Half of a clamp that holds a welding hose's support rod on a robot's forearm. Two equal halves face each other and are drawn together.

- Datum: the forearm tube's axis. The tube is anodised, 76 mm across, and must not be drilled or scratched.
- Between tube and part lies a bought rubber lining, 5 mm thick when clamped and 5.3 mm when free. Its channel takes a strip 25 mm wide and 2.5 mm thick. The lining follows the part to its ends.
- On one of the halves a steel nut for an M8 rod is fixed permanently at the crown. The rod stands out 80 mm.
- Load: the hose pulls 50 N sideways at the rod's end.
- Spatter and grinding dust; no paint that could burn.
- 1,000 a year, two per robot.

The lining fixes the strip at 25 × 2.5 mm, so what remains is how to shape and close it. I laser cut it flat, bend an ear at each end and roll the middle to a 43 mm inner radius, which is the tube plus the lining. Stainless 304 needs no coating, and the rod's nut can be welded straight to it.

Each ear stands 7 mm off the parting line. With 5.3 mm of free lining on both halves, 3.4 mm is left to draw up, so the ears do not meet before the rubber grips. The bends have an inside radius of 2.5 mm, equal to the thickness.

M6 screws pass through 6.6 mm holes, 57 mm from the axis, where their heads clear the arch. The hose gives 50 × 0.08 = 4 N·m at the crown. Shared by the strip on both sides of the nut, that is about 77 MPa in bending.

The model, in OpenSCAD:

```openscad
// Holder band.

$fn = 192;

FORE_TUBE_D = 76;
HOLDER_W = 25;
HOLDER_T = 2.5;
LINER_T = 5;
HOLDER_EAR = 66;
HOLDER_SCREW = 57;
HOLDER_GAP = 7;
CLEAR = 6.6;  // M6
eps = 0.01;

// A disc on a wide block whose top is at level, with the corners between them rounded.
module side(radius, level, depth, ear, round_) {
    offset(r = -round_) offset(delta = round_)
        union() {
            circle(radius);
            translate([-ear, level - depth]) square([2 * ear, depth]);
        }
}

// The section of half a pipe clamp: an arch of inner radius r, and two ears a gap off the split.
module holder_strip(r, gap, t, ear, corner) {
    difference() {
        side(r + t, gap + t, 2 * r, ear, corner);
        side(r, gap, 2 * r, ear + eps, corner + t);
    }
}

module holder_holes() {
    for (side = [1, -1])
        translate([side * HOLDER_SCREW, HOLDER_GAP + HOLDER_T + eps, 0])
            rotate([90, 0, 0])
                cylinder(d = CLEAR, h = HOLDER_GAP + HOLDER_T + eps);
}

difference() {
    linear_extrude(HOLDER_W, center = true)
        holder_strip(FORE_TUBE_D / 2 + LINER_T, HOLDER_GAP, HOLDER_T, HOLDER_EAR, HOLDER_T);
    holder_holes();
}
```
